- Crossbar on a gripper's piston rod; it drives both jaws through two pins. Datum: the point midway between the pins.
- Pins: at x ±17.5, running front to back. Each has a 9.53 mm middle, 15 long and centred, whose front 2 mm is an 11 mm collar.
- Rod: stands on top with an 11.96 mm spigot, 4 long, root radius 0.5. An M8 x 25 screw comes from below and must engage 13 mm.
- It moves inside jaw forks 17 mm wide, and passes round hubs of 11 mm radius centred at x ±37.
- At the top of its travel, the ceiling is 9 mm above the datum.
- Worst load: 2.3 kN downward from the rod (upward it is 2.1 kN), all taken by one pin.
- Greased, open to dust, 5 to 90 °C. Make 600 a year.

The forks and hubs box this piece in. I make it 16 mm thick, 0.5 mm clear of the fork on each side. The ends are rounded at 8 mm radius round the pins, so they reach x = 25.5 and pass the hubs with 0.5 mm to spare. A height of 16 mm stays 1 mm under the ceiling.

With one pin taking all the load, 2,290 N x 17.5 mm bends the middle with 40 N m. That section is cut by the screw hole and the rod's seat, and sees about 180 MPa. Pre-tempered 42CrMo4 takes it without later heat treatment, so the holes stay where they were bored.

Outline and both pin holes are milled in one set-up. The holes are 9.5 H7 for a press fit, within a 0.02 mm zone, because both pins are guided at once. A sink 2.5 mm deep takes each collar and sets the pin's depth. The rod's seat is 12 mm wide and 4.5 deep, so the shoulder seats before the spigot does.

The fillet under an M8 head can be 9.2 mm across, and would ride on the sharp edge of a plain 8.4 mm hole. A 0.5 mm chamfer opens the screw hole's lower mouth to 9.4 mm, so the head seats flat.

The part in OpenSCAD (millimetres):

```openscad
// Yoke. The origin lies midway between the drive pins.

$fn = 96;

LEAD = 0.5;  // lead-in chamfer
BREAK = 0.3;  // edge break
PIN_X = 17.5;  // drive pins, each way from the middle
M8_CLEAR = 8.4;
HEAD_CHAMFER = 0.5;  // clears the fillet under the screw's head, up to 9.2 across
PIN_SEAT_D = 9.5;
PIN_SEAT_L = 15;
COLLAR_L = 2;
COLLAR_SINK_D = 11.5;
YOKE_T = 16;
YOKE_H = 16;
COLLAR_SINK = (YOKE_T - PIN_SEAT_L) / 2 + COLLAR_L;
PILOT_D = 12;
PILOT_SEAT = 4.5;
SIDES = [1, -1];
eps = 0.01;

// A hole with a chamfered mouth, down from the origin.
module hole(d, depth, lead = 0) {
    translate([0, 0, -depth])
        cylinder(h = depth + eps, d = d);
    if (lead > 0)
        translate([0, 0, -lead])
            cylinder(h = lead + eps, r1 = d / 2, r2 = d / 2 + lead + eps);
}

difference() {
    rotate([90, 0, 0])
        linear_extrude(height = YOKE_T, center = true)
            hull()
                for (s = SIDES)
                    translate([s * PIN_X, 0])
                        circle(d = YOKE_H);

    for (s = SIDES) {
        translate([s * PIN_X, -YOKE_T / 2, 0])
            rotate([90, 0, 0]) {
                hole(COLLAR_SINK_D, COLLAR_SINK);
                translate([0, 0, -COLLAR_SINK])
                    hole(PIN_SEAT_D, YOKE_T, BREAK);
            }
        translate([s * PIN_X, YOKE_T / 2, 0])
            rotate([-90, 0, 0])
                hole(PIN_SEAT_D, BREAK, BREAK);
    }

    translate([0, 0, YOKE_H / 2]) {
        hole(PILOT_D, PILOT_SEAT, LEAD);
        hole(M8_CLEAR, YOKE_H + eps);
    }
    translate([0, 0, -YOKE_H / 2])
        rotate([180, 0, 0])
            hole(M8_CLEAR, HEAD_CHAMFER, HEAD_CHAMFER);
}
```
